Three roller pumps dose a stainer's liquids. In each, a swinging arm backs the silicone tube against the rollers. x and y are from the pump's axis, heights from the deck it slides on, in mm.

- Tube: 4 outside, 2 bore, centred 5 high. A 6.5 cuff on it must keep the rollers from dragging it through.
- Rollers: four, 10 in diameter, on a 21 radius, turning anticlockwise. One must always squeeze the tube to 0.5 less than its two walls.
- Pivot: a 4.2 post at x 12, y 36, with 9 under its screw head.
- A 3 pin at x 26, y -27 takes a spring's 10.5 N toward -x. Its stops allow 8° from closed to open.
- A cap of 31 radius covers the rollers, from 9.5 to 18 high.
- Tubes are changed without tools; the open arm must free them.
- It meets stain and methanol. 1200 a year.

One roller has to close the tube before the last lets go. The rollers are 90° apart, so the track grips over 96°. Its radius is 27.5 mm, which leaves 1.5 mm outside the rollers for two 1 mm walls.

Beyond that the track falls away on a 60 mm radius. This end is near the pivot and moves least, so without the fall the open arm would still hold the tube.

The spring gives 10.5 x 63 = 660 N mm about the pivot. With two rollers in the track, their lever arms add up to about 54 mm, so each presses with 12 N.

The tube enters through a 4.2 mm bore along the track's tangent. The 6.5 mm cuff cannot follow it.

I mill the arm from acetal, which slides dry on deck and post and stands methanol. It is 8.6 mm thick, with 0.4 mm of play under the screw head. A thumb tab outside the cap rises to 21 mm, 3 mm above it.

CAD program (FreeCAD, mm):

```python
"""Pump arm."""

import FreeCAD as App
import Part
from FreeCAD import Vector

X = Vector(1, 0, 0)
Y = Vector(0, 1, 0)
Z = Vector(0, 0, 1)
DECK_Z = 159
ROLLER_D = 10
ROLLER_R = 21
TUBE_D = 4
TUBE_Z = 164
PINCH = 1.5  # between roller and track with the arm on its stop: 0.5 less than the tube's two walls
TRACK_R = ROLLER_R + ROLLER_D / 2 + PINCH
TRACK_END, LEAD_OUT_R = 28, 60  # the track pinches over 96 degrees and then falls away, so that the open arm frees the tube at every roller
TUBE_R = TRACK_R - TUBE_D / 2
TUBE_ENTRY = -68
MOUTH = 20


def turned(v, angle):
    """The vector v, turned about the z axis."""
    return App.Rotation(Z, angle).multVec(v)


ENTRY_AT = turned(X * TUBE_R, TUBE_ENTRY)
ENTRY_WAY = turned(Y, TUBE_ENTRY)
ARM_T = 8.6
ARM_TAB = 21
ARM_PIVOT = Vector(12, 36, 0)
ARM_PIN = Vector(26, -27, 0)


def uprights(shape, y):
    """The vertical edges of shape at y."""
    return [e for e in shape.Edges if e.BoundBox.ZLength > 1 and abs(e.CenterOfMass.y - y) < 0.01]


mouth, across = ENTRY_AT - ENTRY_WAY * MOUTH, turned(ENTRY_WAY, 90)

points = [
    mouth - across * 4.8,
    Vector(37, -36, 0),
    Vector(37, 18, 0),
    Vector(17, 42, 0),
    Vector(6, 42, 0),
    Vector(6, 31, 0),
    Vector(13, 20, 0),
    mouth + across * 12,
]
outline = Part.Face(Part.makePolygon(points + points[:1]))
arm = outline.extrude(Z * ARM_T)
arm = arm.makeFillet(30, uprights(arm, 18))
arm = arm.makeFillet(4, uprights(arm, 42))

track = Part.makeCylinder(TRACK_R, ARM_T)

centre = turned(X * (TRACK_R - LEAD_OUT_R), TRACK_END)
start, middle, end = [centre + turned(X * LEAD_OUT_R, TRACK_END + a) for a in (0, 15, 30)]
lead_out = Part.Wire([
    Part.Arc(start, middle, end).toShape(),
    Part.makeLine(end, Vector(0, 0, 0)),
    Part.makeLine(Vector(0, 0, 0), start),
])
lead_out = Part.Face(lead_out).extrude(Z * ARM_T)

arm = arm.cut(track).cut(lead_out)
arm = arm.cut(Part.makeCylinder(4.3 / 2, ARM_T, ARM_PIVOT))
arm = arm.cut(Part.makeCylinder(2.9 / 2, ARM_T, ARM_PIN))

tab = Part.makeBox(3.5, 12, ARM_TAB - ARM_T, Vector(33.5, -36, ARM_T))
arm = arm.fuse(tab).removeSplitter()

tube_at = mouth + across * 0.15 + Z * (TUBE_Z - DECK_Z)
arm = arm.cut(Part.makeCylinder((TUBE_D + 0.2) / 2, MOUTH, tube_at, ENTRY_WAY))

result = arm.removeSplitter()
Part.show(result)
```
